Between two sockets there is a space 62 mm long for a frame that guides a platform along z and keeps a piezo column squeezed inside itself. All sizes are in mm from the middle of the frame's seat, x along the frame.

It stands in a slot 10.3 wide in an aluminium floor, on two M4 screws that enter 6 from below at x ±12. The platform's underside is at z 40.5, with a recess 21 × 12 over the middle whose floor is at z 45.5. One M2.5 screw comes 3 down from there on the axis. The column, 7 square and 37 long overall, has a 6 mm half ball on top and collars for a 9.6 wide well. An M5 × 0.5 ball-end screw, 8 long, presses it from below.

Squeeze: 200 N or more after 0.14 of lift, then 0.032 of stroke, losing under 5% against the column's 55 N/µm. Sideways 30 N. An overdriven screw must do no harm. −20 to 80 °C, 400 a year.

With 62 mm of room the frame is 60 mm long. That leaves moving blocks only 2.2 mm thick beside the well, too thin for threads, so a 4.5 mm bridge joins them over the column and takes the single M2.5 screw. The set screw runs in the 4 mm base, and its force closes inside the frame.

The bridge's underside has a drill-point cone. The half ball bears there on a circle about 3.1 mm across, outside the 2.5 mm screw hole.

Four leaves, 1.05 × 10 × 19 mm, give about 1.6 N/µm, hence 220 N of squeeze and 3% loss of stroke. They reach about 340 MPa, which suits C45 hardened and tempered to yield near 650 MPa. Toes stop the blocks at 0.32 mm, and slits let the feet part as the floor warms.

It is wire-cut from ground bar, then nickel plated. The closed well and the two windows between the leaves each need a start hole.

The model, in FreeCAD:

```python
"""Guide frame. Closed at the top: its own set screw presses the column against the bridge, so that the preload stays in the frame."""

from math import cos, radians, sin, tan
import FreeCAD as App
import Part
from FreeCAD import Vector

PITCH = {2.5: 0.45, 3: 0.5, 4: 0.7}  # ISO coarse threads
RUN_OUT = 3  # pitches of drilled hole under a blind thread
HEIGHT = 56
PLATFORM_T = 11
PLATFORM_Z = HEIGHT - PLATFORM_T
RECESS_DEPTH = 5
SEAT_Z = 4.5
FRAME_T, FRAME_H, POST_W = 10, PLATFORM_Z - SEAT_Z, 4
FEET = (-12, 12)
FOOT_M = 4
FOOT_DEPTH = 8.5
TOP_M = 2.5
GUIDE_BLOCK = 7  # half width over the moving blocks
LEAF_T, LEAF_L, LEAF_R, LEAF_ZS = 1.05, 19, 1, (26, 38)  # four leaves, 1.6 N/um a frame
GUIDE_L = 2 * (GUIDE_BLOCK + LEAF_L + POST_W)
GUIDE_H, BRIDGE_T = FRAME_H + RECESS_DEPTH, 4.5  # a bridge over the column joins the blocks of a guide frame
BASE_T, WELL_W, ROOT_R = 4, 9.6, 0.4  # the column stands in a well between the two moving blocks
SLIT, TOE, TOE_Z = 0.32, 2.5, 17  # a toe on each block stops it after SLIT either way, before the leaves yield
STIRRUP_XS, STIRRUP_H = (7, 8), 13  # slits beside the well let the feet part as the aluminium floor grows
CONE_D = 4.5
CONE_ANGLE = 118
CONE_DEPTH = CONE_D / 2 / tan(radians(CONE_ANGLE / 2))
SET_M = 5


def tapped_hole(size, depth, position):
    """A blind tapped hole that goes up from position."""
    thread = Part.makeCylinder(size / 2, depth, position)
    drill = Part.makeCylinder((size - PITCH[size]) / 2, depth + RUN_OUT * PITCH[size], position)
    return thread.fuse(drill)


def frame_windows(block, well_top):
    """The wire-cut openings of a frame: (left, right, bottom, top, corner radius)."""
    post, (low, high), half = block + LEAF_L, LEAF_ZS, LEAF_T / 2
    toe, toe_top = block + TOE, TOE_Z + TOE
    right = [(block, post + POST_W + 1, FRAME_H - 1, GUIDE_H + 1, 0),  # the post stays clear of the platform
             (block, post, high + half, GUIDE_H + 1, LEAF_R),  # over, between and under the leaves
             (block, post, low + half, high - half, LEAF_R),
             (block, post, toe_top + TOE + SLIT, low - half, LEAF_R),
             (block, block + SLIT, toe_top, low - half - LEAF_R, 0),  # round the toe
             (block, toe + SLIT, toe_top, toe_top + SLIT, 0),
             (toe, toe + SLIT, TOE_Z - SLIT, toe_top + SLIT, 0),
             (0, toe + SLIT, TOE_Z - SLIT, TOE_Z, 0),
             (*STIRRUP_XS, -1, STIRRUP_H, ROOT_R)]
    return [(-WELL_W / 2, WELL_W / 2, BASE_T, well_top, ROOT_R), *right, *[(-x1, -x0, *rest) for x0, x1, *rest in right]]


def rectangle(x0, x1, z0, z1, radius=0):
    """A rectangle on the front of the frame, with rounded corners if it has a radius."""
    y = -FRAME_T / 2
    if not radius:
        corners = [Vector(x0, y, z0), Vector(x1, y, z0), Vector(x1, y, z1), Vector(x0, y, z1)]
        return Part.Face(Part.makePolygon(corners + corners[:1]))
    arcs = []
    for x, z, start in ((x1 - radius, z1 - radius, 0), (x0 + radius, z1 - radius, 90),
                        (x0 + radius, z0 + radius, 180), (x1 - radius, z0 + radius, 270)):
        angles = [radians(start + turn) for turn in (0, 45, 90)]
        arcs.append(Part.Arc(*[Vector(x + radius * cos(a), y, z + radius * sin(a)) for a in angles]))
    edges = []
    for arc, following in zip(arcs, arcs[1:] + arcs[:1]):
        edges += [arc.toShape(), Part.makeLine(arc.EndPoint, following.StartPoint)]
    return Part.Face(Part.Wire(edges))


def flexure(length, height, windows):
    """Two mirrored leaf parallelograms that flank a piezo column: soft along z, stiff across it."""
    profile = rectangle(-length / 2, length / 2, 0, height)
    for window in windows:
        profile = profile.cut(rectangle(*window))
    frame = profile.extrude(Vector(0, FRAME_T, 0)).removeSplitter()
    for x in FEET:
        frame = frame.cut(tapped_hole(FOOT_M, FOOT_DEPTH, Vector(x, 0, 0)))
    return frame


GUIDE_WINDOWS = frame_windows(GUIDE_BLOCK, GUIDE_H - BRIDGE_T)

frame = flexure(GUIDE_L, GUIDE_H, GUIDE_WINDOWS)
frame = frame.cut(Part.makeCylinder(SET_M / 2, BASE_T))
bridge = Vector(0, 0, GUIDE_H - BRIDGE_T)
frame = frame.cut(Part.makeCylinder(TOP_M / 2, BRIDGE_T, bridge))
frame = frame.cut(Part.makeCone(CONE_D / 2, 0, CONE_DEPTH, bridge))

result = frame.removeSplitter()
Part.show(result)
```
